Each corner of the robot's body has a signal light that wraps round it, and this note is about its lens.

The skin is 2 mm sheet. Two upright faces, turned 72° from each other, are joined by an outer radius of 75 mm. A slot 13 mm high runs round this corner. Measured from the line where the two flat faces would meet, it ends 113.8 mm along one face and 83.3 mm along the other.

The lens goes in from inside the cover, is flush with the skin outside, and can't be pushed out or in by hand. Behind it a flexible self-adhesive light strip, 10 mm high, needs a smooth surface to stick to, 6 mm behind the outer face. People must see the light from the front and the side at once. Indoor use, 800 a year.

The lens is the same in section all along its height, so it can be cut as a flat profile from 12 mm cast acrylic and laid level in the slot. The laser leaves a clear, smooth cut, and that edge is the surface people see. No bending or mould is needed for the curve. But cast sheet is sold to ±(0.4 + 0.1 x thickness), here ±1.6 mm, and at 13.6 mm it wouldn't enter the slot. So the sheet is ordered or picked at 11.5 to 12.5 mm, and measured before it is cut.

The front 2 mm fill the slot flush with the skin, with 0.5 mm free above and below at 12 mm, and 0.25 mm with the thickest sheet allowed. Behind them the profile is 4 mm thicker and runs 12 mm past each end of the slot. These ears lie against the skin's inside, stop the lens from coming out, and give the glue its area. The back, 6 mm in, is the smooth curve for the light strip.

A stiff piece that wraps a corner can only enter along the middle of the angle, 36° off square to each face. Through 2 mm of skin it moves 2 x tan 36° = 1.5 mm sideways, so the front part is 1.6 mm short at each end.

The model, in build123d:

```python
"""Light lens, in plan from the robot's middle, with its nose toward -y; heights run from the lens's own middle.

The two flat faces would meet at x = 430, y = -535.3.
"""

import math
from build123d import *

HALF_L, HALF_W = 610, 430
NOSE, FACET = 200, 18  # half the flat nose; slant of the facets beside it
CORNER_R = 75
SHOULDER = HALF_L - (HALF_W - NOSE) * math.tan(math.radians(FACET))
SKIN = 2
LIGHT_H = 12
LIGHT_SIDE = 452
LIGHT_FACET = 128
LENS_DEPTH, LENS_EAR = 6, 12


def facet(along, side=1):
    """The point of the nose's right (1) or left (-1) facet at that distance from the flat."""
    return side * (NOSE + along * math.cos(math.radians(FACET))), along * math.sin(math.radians(FACET)) - HALF_L


def corner_path(along, stop):
    return [facet(along), (HALF_W, -SHOULDER, CORNER_R), (HALF_W, -stop)]


def shifted(path, by):
    """The same path of corners, that far to its left."""
    points, out = [Vector(*corner[:2]) for corner in path], []
    ways = [(b - a).normalized() for a, b in zip(points, points[1:])]
    for k, (corner, point) in enumerate(zip(path, points)):
        before, after = ways[max(k - 1, 0)], ways[min(k, len(ways) - 1)]
        new = point + Vector(-before.Y - after.Y, before.X + after.X) * (by / (1 + before.dot(after)))
        out.append((new.X, new.Y, *[r - by * math.copysign(1, before.cross(after).Z) for r in corner[2:]]))
    return out


def rounded(corners):
    """A closed outline through corners (x, y) or (x, y, radius)."""
    with BuildSketch() as sketch:
        with BuildLine():
            Polyline(*[corner[:2] for corner in corners], close=True)
        make_face()
        for x, y, *radius in corners:
            if radius:
                fillet(sketch.vertices().sort_by_distance((x, y, 0))[0], *radius)
    face = sketch.face()
    return Sketch([face if face.normal_at().Z > 0 else -face])


def strip(path, thickness, inset=0):
    """A wall of that thickness on the left of a path."""
    return rounded(shifted(path, inset) + shifted(path, inset + thickness)[::-1])


with BuildPart() as part:
    with BuildSketch():
        add(strip(corner_path(LIGHT_FACET + 0.8 * SKIN, LIGHT_SIDE + 0.8 * SKIN), SKIN))
        add(strip(corner_path(LIGHT_FACET - LENS_EAR, LIGHT_SIDE - LENS_EAR), LENS_DEPTH - SKIN, SKIN))
    extrude(amount=LIGHT_H / 2, both=True)

result = part.part
```
